- Pots and dishes stand directly on this wire, which runs from left to right across a sink bottom grid.
- Datum: mid-length. It is welded on top of the lower wires at x = ±15, ±73, ±131 and ±189 mm, whose tops are level.
- Each end is welded to a 5 mm side rail, centre line at x = ±226.5 mm, outer edge at ±229 mm. The rail's top is 2.95 mm lower than the lower wires' tops.
- Seven are needed in each grid, so 350,000 a year.
- Bending moment from a leaning hand, after the neighbours' share: up to 900 N·mm, with no lasting bend.
- The ends mustn't catch hands or cloths. Boiling water, fat and detergents.

Over the lower wires this one must be straight, both to touch them all and to give the pots a level top. Only the ends have to come down.

Each end therefore bends 1.5 mm past the last crossing and slopes evenly, by 2.95 mm over 36 mm, to the middle of the rail. That is the drawn step; it is bent to 2.4 mm, because the welded crossings sink. If the wire were left straight, it would have to be forced down onto the rail, and that stress would pull on the last weld.

The wire ends 2 mm past the rail's middle, which is 0.5 mm inside its outer edge, with a chamfer of 0.5 mm.

Cold-drawn 304 stainless, 3 mm thick, takes the moment at 900/2.65 = 340 MPa and yields at 600 MPa. A CNC wire bender makes the two shallow bends, with a centre-line radius of 4.5 mm.

The part in FreeCAD (millimetres):

```python
"""Long wire."""

import math

import FreeCAD as App
import Part
from FreeCAD import Vector

WIRE_D = 3  # mesh
BEND_R = 4.5  # every bend of the mesh
OVERHANG = 2  # of a wire's end past the middle of its rail: over the whole weld, inside the rail's edge
END_CHAMFER = 0.5  # against snags; the maker trims and smooths the ends after welding
KNEE = 1.5  # past its last crossing a wire leaves its layer by a bend, in place of a long bow
BITE = 0.05  # the laps are drawn as the electrodes clamp them, before they sink
LENGTH = 453
CENTRE_GAP = 30  # between the arms of the front and rear U-wires
CROSS_PITCH = 58
CLAMPED_STEP = WIRE_D - BITE  # from the lower wires' centre lines up to this one's, as drawn
RAIL_X = LENGTH / 2
LEG_X = CENTRE_GAP / 2 + 3 * CROSS_PITCH


def tail(side, step):
    """Past the leg wire, an upper wire slopes down onto the right (1) or left (-1) rail."""
    knee = LEG_X + KNEE
    drop = step * (1 + OVERHANG / (RAIL_X - knee))
    return [Vector(side * knee, 0, 0), Vector(side * (RAIL_X + OVERHANG), 0, -drop)]


def long_wire_path(step=CLAMPED_STEP):
    return tail(-1, step)[::-1] + tail(1, step)


def bent_path(points, radius):
    """A wire through the points, with an arc of the radius at each inner corner."""
    edges = []
    start = points[0]
    for before, corner, after in zip(points, points[1:], points[2:]):
        back = (before - corner).normalize()
        ahead = (after - corner).normalize()
        half = back.getAngle(ahead) / 2
        setback = radius / math.tan(half)
        arc_start = corner + back * setback
        arc_mid = corner + (back + ahead).normalize() * (radius / math.sin(half) - radius)
        arc_end = corner + ahead * setback
        edges.append(Part.LineSegment(start, arc_start).toShape())
        edges.append(Part.Arc(arc_start, arc_mid, arc_end).toShape())
        start = arc_end
    edges.append(Part.LineSegment(start, points[-1]).toShape())
    return Part.Wire(edges)


corners = long_wire_path()
path = bent_path(corners, BEND_R)

profile = Part.Wire(Part.Circle(corners[0], corners[1] - corners[0], WIRE_D / 2).toShape())
wire = path.makePipeShell([profile], True, False)

end_edges = [
    edge
    for face in wire.Faces
    if isinstance(face.Surface, Part.Plane)
    for edge in face.Edges
]
result = wire.makeChamfer(END_CHAMFER, end_edges)
Part.show(result)
```
